Users open and shut a centrifuge's clear lid by this part, which also hides the lock's steel striker. Heights are from the lid's top face, other positions from the centre of the two fixing screws.

- Lid: 4.5 mm thick, flat here, its round edge of 200 mm radius passing 20 mm in front.
- Under the lid is the machine's round rim, on the same axis. It widens downward, from 196 mm radius at 6 mm below to 201 mm at 16 mm below.
- Two M4 button-head screws, 41 mm apart, go down through handle, striker and lid.
- Striker: a 2 mm steel foot, 54 mm wide, on the lid around the screws. Its tongue, 26 mm wide, goes down 30 to 31 mm in front.
- The machine's front shelf carries a plate 20.5 mm below, with screw heads 1.7 mm high. The shelf ends 41 mm in front.
- Normal pull 12 N; up to 100 N upward at the front edge if someone tugs at the locked lid.
- Bare hands, gloves, 70% ethanol.
- 2,000 a year.

A pull of 100 N at the front edge bends the handle over the lid, where it can be only a few millimetres high. I therefore mould it in glass-filled nylon, PA6-GF30, as a hollow shell open below.

The shell is 80 mm wide, 47.5 mm from front to back and 6 mm high over the lid, with a 2.5 mm top and 3 mm sides. A finger ledge stands out 15 mm in front of it. At the screws the pull has a lever of 50.5 mm. On a section modulus of roughly 75 mm³ that gives 67 MPa, where the nylon, once it has taken up moisture, bears about 100 MPa.

In front the shell hangs over the lid's edge, 1 mm clear of it, down to 11.5 mm below the lid's top. A lip 56 mm wide goes 3.5 mm lower and still clears the screw heads on the shelf. The striker's tongue passes through the hollow, behind the lip.

The shell alone gives fingers hardly any hold: the lip leaves 5.5 mm over the plate, and the edge above it stands only 1.4 mm farther out. The ledge is therefore 54 mm wide, 3 mm thick and 15 mm deep, its underside level with the lid's top and so 20.5 mm over the plate. A pull of 100 N at its edge gives 19 MPa at its root. It reaches 9.5 mm beyond the shelf, and makes the machine 8 mm deeper.

Two bosses, 11.5 mm across, end 2 mm above the lid. They stand on the striker's foot, so the screws clamp handle, steel and lid as one stack.

The model, in build123d:

```python
"""Handle, drawn where it sits on the machine.

The origin is on the lid's axis, with z up and the front toward -y. The lid's top
is at z = 182.5, and the centre of the two fixing screws at x = 0, y = -180.
"""

from math import radians, tan
from build123d import *

DRAFT = 0.6
UP = (0, 0, 1)
DOWN = (0, 0, -1)
ON_FLOOR = (Align.CENTER, Align.CENTER, Align.MIN)
CLEAR = {2.5: 2.9, 3: 3.4, 4: 4.5, 5: 5.5}


def pair(x, y):
    return [(-x, y), (x, y)]


WALL = 3
SHELL = 2.5
LID_R = 200
LID_Z = 178
LID_T = 4.5
LID_TOP = LID_Z + LID_T
HANDLE_HALF, HANDLE_Y, HANDLE_Z, HANDLE_LOW, LIP_W, LIP_Z = 40, (-215.5, -168), 188.5, 171, 56, 167.5
HANDLE_SCREWS = pair(20.5, -180)
HANDLE_SEAT = 187.3
LEDGE_W, LEDGE_DEPTH, LEDGE_T = 54, 15, 3  # for the fingers
STRIKER_T = 2


def turned(*points, round_at=(), radius=1):
    """A solid of revolution about z, from its (r, z) outline."""
    with BuildPart() as p:
        with BuildSketch(Plane.XZ) as s:
            Polygon(*points)
            if round_at:
                fillet([s.vertices().sort_by_distance(points[k])[0] for k in round_at], radius)
        revolve()
    return p.part


def drafted(plan, z0, z1, top_r=0):
    """The plan, lying at z0, drawn to z1 with draft, its far edge rounded."""
    with BuildPart() as p:
        with BuildSketch(Plane.XY.offset(z0)):
            add(plan)
        extrude(amount=abs(z1 - z0), dir=UP if z1 > z0 else DOWN, taper=DRAFT)
        if top_r:
            fillet(p.edges().group_by(Axis.Z)[-1 if z1 > z0 else 0], top_r)
    return p.part


def post(d, z0, z1):
    """A boss or core pin, d across at z0, with draft toward z1."""
    return turned((0, z0), (d / 2, z0), (d / 2 - abs(z1 - z0) * tan(radians(DRAFT)), z1), (0, z1))


def holes(places, d, plane=Plane.XY, depth=400):
    """Holes from a plane, along its normal."""
    with Locations(plane), Locations(*places):
        Cylinder(d / 2, depth, align=ON_FLOOR, mode=Mode.SUBTRACT)


def level(z):
    return Plane.XY.offset(z)


def oblong(half, y, radius):
    with BuildSketch() as s:
        with Locations((0, (y[0] + y[1]) / 2)):
            RectangleRounded(2 * half, y[1] - y[0], radius)
    return s.sketch


def lid_room():
    """What the handle leaves free for the lid's brim and the rim."""
    return post(2 * LID_R + 2.5, LIP_Z - 1, LID_TOP)


plan = oblong(HANDLE_HALF, HANDLE_Y, 12)
room_z, front = HANDLE_Z - SHELL, HANDLE_Y[0]
with BuildPart() as p:
    add(drafted(plan, LID_TOP, HANDLE_Z, 5))
    add(drafted(plan, LID_TOP, HANDLE_LOW, 1.2))
    add(drafted(oblong(LIP_W / 2, (front + 1.4, front + 5), 0.6), HANDLE_LOW, LIP_Z))
    add(drafted(oblong(LEDGE_W / 2, (front - LEDGE_DEPTH, front + 10), 6), LID_TOP, LID_TOP + LEDGE_T, 1))  # the hollow cuts off its back
    add(drafted(oblong(HANDLE_HALF - WALL, (front + WALL, HANDLE_Y[1] - WALL), 9), LIP_Z, room_z, 2), mode=Mode.SUBTRACT)
    add(lid_room(), mode=Mode.SUBTRACT)
    with Locations(*HANDLE_SCREWS):
        add(post(11.5, room_z, LID_TOP + STRIKER_T))
    holes(HANDLE_SCREWS, CLEAR[4])
    holes(HANDLE_SCREWS, 8.4, level(HANDLE_SEAT))

result = p.part
```
